- Holds a tube reel out to the side of a robot's elbow.
- Datum: the inner of two M10 threads in raised, as-cast pads on the elbow housing. The outer thread is 196 mm further out on the same line.
- The reel's inner cheek, 2 mm stainless sheet, lies square to that line, 508 mm from the datum. The reel is joined on for good. So is its arm, a stainless box 370 mm long and 40 mm deep, which lies along the back of the cheek, across its 330 mm opening, and butts on the pad side of the bracket's last 40 mm.
- Reel with its tube: about 13 kg, centred 42 mm beyond the cheek. Its axis runs parallel to the line of the threads, 166 mm behind the face of the pads and 76 mm to one side. Allow for 3 g in any direction, so 400 N.
- Spray and grit. The reel must come off the housing as one unit, with tools from outside only.
- 100 a year.

The load can come from any side and twists as well, so a closed section suits better than a flat or an angle. I take 70 × 40 × 3 mm box in 304, which welds to the stainless reel. It is sawn to 546 mm, which starts 38 mm behind the inner thread and ends at the cheek.

The M10 screws clamp only the wall that lies on the pads, through 11 mm holes. Opposite each, a 19 mm hole lets the 16 mm head in, so the box isn't crushed.

The outer screw's section is the weakest. 400 N at 354 mm gives 142 N m, and with both holes taken out the section modulus is about 5,900 mm³. That makes 24 MPa. The reel's axis is 200 mm from the box's, so 400 N can also twist the box with 80 N m, about 5 MPa of shear in the full section, or bend it with as much when it pulls along the box, about 15 MPa. Even all at once they stay under 50 MPa, against about 200 for 304, so the box as a beam has plenty in hand.

The wall under the screw heads hasn't. It alone ties the box down, and only at its middle. Square to the pads, 400 N acts 588 mm from the box's inner end, so it pulls at the outer screw, 234 mm from that end, with 1 kN. Twist tips the box on the edge of its flat, 29 mm from the screws, so 80 N m adds up to 1.4 kN at each. In the worst direction the two make about 2 kN. In the middle of a long wall held at both sides, that gives roughly the force over the thickness squared, 220 MPa, so as drawn the wall can yield at 3 g. It must be backed: a 50 × 8 mm flat bar in 304, 240 mm long with two 11 mm holes, slid in from the open inner end under both heads and tacked there, with M10 screws 30 mm long. The bar carries the pull out to 7 mm from the sides, which leaves the wall under 100 MPa.

CAD program (build123d, mm):

```python
"""Reel bracket. The origin is the middle of its inner end, 38 mm behind the datum thread; z runs out to the reel, and the wall at -y lies on the pads."""

import math
from dataclasses import dataclass
from functools import cache
from build123d import *

def on_y(y, way=-1, x=0, z=0):
    return Plane((x, y, z), (1, 0, 0), (0, way, 0))


def on_z(z, way=1, x=0, y=0):
    return Plane((x, y, z), (1, 0, 0), (0, 0, way))


def polar(radius, angle, about=(0, 0)):
    return about[0] + radius * math.cos(math.radians(angle)), about[1] + radius * math.sin(math.radians(angle))


def ring(pcd, count, first=0):
    return tuple(polar(pcd / 2, first + 360 * k / count) for k in range(count))


PITCH = {3: 0.5, 4: 0.7, 5: 0.8, 6: 1, 8: 1.25, 10: 1.5, 12: 1.75, 16: 2, 20: 2.5, 24: 3}  # ISO 261
CLEARANCE = {3: 3.4, 4: 4.5, 5: 5.5, 6: 6.6, 8: 9, 10: 11, 12: 13.5, 16: 17.5, 20: 22, 24: 26}  # ISO 273
CAP_HEAD = {3: (5.5, 2.5), 4: (7, 3), 5: (8.5, 4), 6: (10, 5), 8: (13, 6), 10: (16, 8), 12: (18, 10), 16: (24, 14), 20: (30, 17), 24: (36, 19)}  # ISO 4762: head, key
EDGE_BREAK = 0.3  # off the cut edges that a hand meets
CONE_DEPTH = 0.5 / math.tan(math.radians(30))  # of a 60 degree cone, for each mm of diameter


@dataclass(frozen=True, eq=False)
class Drilling:
    """Like holes that go into a plane. thread: depth tapped at diameter d; sunk: a counterbore's diameter and depth; cone: the mouth of a 60 degree seat."""
    plane: Plane
    points: tuple
    d: float
    depth: float
    thread: float = 0
    fine: float = 0
    reamed: bool = False
    flat: bool = False
    sunk: tuple = ()
    cone: float = 0

    @property
    def pitch(self):
        return self.fine or PITCH[self.d]

    @property
    def core(self):
        return round(self.d - self.pitch, 2) if self.thread else self.d

    def threads(self):
        at = self.plane.from_local_coords
        return [{"male": False, "d": self.d, "pitch": self.pitch, "from": list(at((*p, 0))), "to": list(at((*p, -self.thread)))} for p in self.points if self.thread]


@dataclass(frozen=True, eq=False)
class Bolts:
    """Cap screws whose thread starts at a plane and whose heads bear one grip above it."""
    name: str
    plane: Plane
    points: tuple
    d: int
    length: int
    grip: float

    def tapped(self, plane=None, through=0):
        thread = through + 2 * PITCH[self.d] if through else self.length - self.grip + 2 * PITCH[self.d]
        return Drilling(plane or self.plane, self.points, self.d, thread + 2 * PITCH[self.d], thread)

    def clear(self, plane=None, depth=0, sunk=0):
        plane = plane or self.plane.offset(self.grip + sunk)
        return Drilling(plane, self.points, CLEARANCE[self.d], (depth or self.grip + sunk) + 0.5, sunk=(CAP_HEAD[self.d][0] + 2, sunk) if sunk else ())

    def screws(self, frame=Location()):
        return [frame * self.plane.location * Pos(*p, self.grip) * make_cap_screw(self.d, self.length) for p in self.points]

    def under_heads(self, frame, washer=None):
        return [frame * self.plane.location * Pos(*p, self.grip - (washer or WIDE_WASHER[self.d])[2]) for p in self.points]


def steps(start, *runs):
    """(diameter, z) points of plain steps, each given as (diameter, where it ends)."""
    ends = [start, *(z for _, z in runs)]
    return tuple(p for (d, z), before in zip(runs, ends) for p in ((d, before), (d, z)))


ELBOW_OFFSET = 350
WEB_SLOPE = 17
BRACKET_FACE = Plane((0, 0, -ELBOW_OFFSET), (0, 1, 0), (1, 0, 0)).rotated((0, WEB_SLOPE, 0)).offset(166)
BRACKET_FACE = BRACKET_FACE.shift_origin(BRACKET_FACE.from_local_coords((0, 76)))
BRACKET_TUBE = (70, 40, 3)
BRACKET_SCREWS = Bolts("Reel bracket screw", BRACKET_FACE, ((-92, 0), (104, 0)), 10, 25, BRACKET_TUBE[2])
WIDE_WASHER = {5: (15, 5.3, 1.2), 6: (18, 6.4, 1.6), 8: (24, 8.4, 2)}  # DIN 9021
ELBOW_REEL_Y = 416
BRACKET_START = -130


def outline(points, radius=0):
    """A face through points (x, y) or (x, y, corner radius)."""
    if sum(a[0] * b[1] - b[0] * a[1] for a, b in zip(points, (*points[1:], points[0]))) < 0:
        points = points[::-1]
    with BuildSketch() as sketch:
        Polygon(*(p[:2] for p in points), align=None)
        for p in points:
            if r := p[2] if len(p) > 2 else radius:
                fillet(sketch.vertices().sort_by_distance((*p[:2], 0))[0], r)
    return sketch.face()


def prism(face, plane, amount, taper=0, mode=Mode.ADD):
    return extrude(plane * face, abs(amount), plane.z_dir * math.copysign(1, amount), taper=taper, mode=mode)


def spin(points, plane=Plane.XY, mode=Mode.ADD):
    """Revolves a section of (radius, height) about the plane's normal."""
    return revolve(plane.location * (Plane.XZ * outline(points)), Axis(plane.origin, plane.z_dir), mode=mode)


def drill(*drillings):
    """Tapped holes stand at their major diameter; blind ones end in the drill's point of 118 degrees."""
    for hole in drillings:
        stages = [*([hole.sunk] if hole.sunk else []), *([(hole.d, hole.thread)] if hole.thread else []), (hole.core, hole.depth)]
        tip = hole.depth + (0 if hole.flat else 0.3 * hole.core)
        wall = ((hole.cone, 0), *steps(CONE_DEPTH * (hole.cone - hole.d), *stages)) if hole.cone else steps(0, *stages)
        tool = spin([(0, 0), *((d / 2, -z) for d, z in wall), (0, -tip)], mode=Mode.PRIVATE)
        add([hole.plane.location * Pos(*p) * tool for p in hole.points], mode=Mode.SUBTRACT, clean=False)


def through(bolts):
    return CLEARANCE[bolts.d], bolts.points


def box_tube(w, h, wall, length, drillings=()):
    """Its sawn ends are broken inside and out."""
    with BuildPart() as part:
        with BuildSketch():
            RectangleRounded(w, h, 2 * wall)
            RectangleRounded(w - 2 * wall, h - 2 * wall, wall, mode=Mode.SUBTRACT)
        extrude(amount=length)
        chamfer(part.faces().filter_by(Axis.Z).edges(), EDGE_BREAK)
        drill(*drillings)
    return part.part


REEL_BRACKET_HOLES = [  # for the screws in the wall that lies on the housing, and for their heads in the other
    Drilling(on_y(side * BRACKET_TUBE[1] / 2, side), tuple((0, side * (BRACKET_START - y)) for y, _ in BRACKET_SCREWS.points), d, 10) for side, d in ((-1, CLEARANCE[10]), (1, 19))]


def hexagon(across_flats):
    return outline(ring(across_flats / math.cos(math.radians(30)), 6))


@cache
def make_cap_screw(d, length):
    head, key = CAP_HEAD[d]
    with BuildPart() as part:
        spin(((0, -length), (d / 2 - 0.6, -length), (d / 2, 0.6 - length), (d / 2, 0), (head / 2, 0), (head / 2, 0.9 * d), (0.44 * head, d), (0, d)))
        prism(hexagon(key), on_z(d), -0.55 * d, mode=Mode.SUBTRACT)
    return part.part


def at(frame, plane, z=0, turned_by=0):
    return frame * plane.location * Pos(0, 0, z) * Rot(0, 0, turned_by)


result = box_tube(*BRACKET_TUBE, ELBOW_REEL_Y - BRACKET_START, REEL_BRACKET_HOLES)
```
